Background: the last planetary stage of an actuator turns a lead screw through this part, and a wrapped spring rubs on it as a brake. 20,000 a year.

Datum: its face towards the planets, forwards.

- Three planets turn on 4 x 10 mm pins, at 9 mm radius, evenly spaced. The pins are held in this part alone.
- The screw's end is 8 mm across with two flats 6 mm apart, from 1.7 to 11 mm. The screw must slide in at assembly.
- The brake spring, 1.2 mm wire, is wound to grip a 13 mm drum. Its coils lie from 4.9 to 10 mm, and it is pushed on from the front.
- Room: 28.4 mm across up to 4.7 mm, then 21 mm; a lock nut starts at 12.2 mm.
- Torque: 1.6 N m in use, 6 N m at stall. Brake drag about 0.1 N m, at 160 rpm.
- Greased for life.

Plate, drum and coupling combine in one sintered steel piece: all its steps and holes lie along the pressing direction. Only the pin holes are reamed.

- **Plate.** 27 mm across clears the ring gear by 0.7 mm all round. At 4 mm thick it grips each pin over one diameter and leaves 0.7 mm to the block ahead. The holes are 3.98 mm for a press fit. At stall each pin carries 6 / 0.009 / 3 = 222 N.
- **Drum.** The hub is 13 mm across and 6.8 mm long. Its full diameter runs to 10.2 mm, just past the last coil, and its end is stepped and chamfered to lead the spring on.
- **Coupling.** The hole is 0.1 mm larger than the screw's end, round and across the flats. It engages over 9.1 mm. With pressure rising towards the flats' edges, stall gives about 6,000 / (9.1 x 5.3² / 6) = 141 MPa, which sintered steel can take.

The part in CadQuery (millimetres):

```python
"""Output carrier. Its hub is the brake drum, and slides on the screw's flats."""

import cadquery as cq

MODULE = 0.6
SUN = 11
PLANET = 19
ORBIT = MODULE * (SUN + PLANET) / 2
CARRIER_D = 27
CARRIER_T = 4
PIN_HOLE = 3.98
BRAKE_D = 13
HUB_L = 6.8
TANG_D = 8
TANG_FLATS = 6


def carrier_plate():
    return (
        cq.Workplane("XY")
        .circle(CARRIER_D / 2)
        .polarArray(ORBIT, 0, 360, 3)
        .circle(PIN_HOLE / 2)
        .extrude(CARRIER_T)
    )


def tang_hole():
    length = CARRIER_T + HUB_L
    flats = cq.Workplane("XY").box(
        2 * TANG_D, TANG_FLATS + 0.1, length, centered=(True, True, False)
    )
    return cq.Workplane("XY").circle(TANG_D / 2 + 0.05).extrude(length).intersect(flats)


hub = (
    cq.Workplane("XZ", origin=(0, 0, CARRIER_T))
    .polyline([
        (0, 0),
        (BRAKE_D / 2, 0),
        (BRAKE_D / 2, HUB_L - 0.6),
        (BRAKE_D / 2 - 0.2, HUB_L - 0.6),
        (BRAKE_D / 2 - 0.7, HUB_L),
        (0, HUB_L),
    ])
    .close()
    .revolve(360, (0, 0, 0), (0, 1, 0))
)

carrier = carrier_plate().union(hub).cut(tang_hole())

result = carrier
```
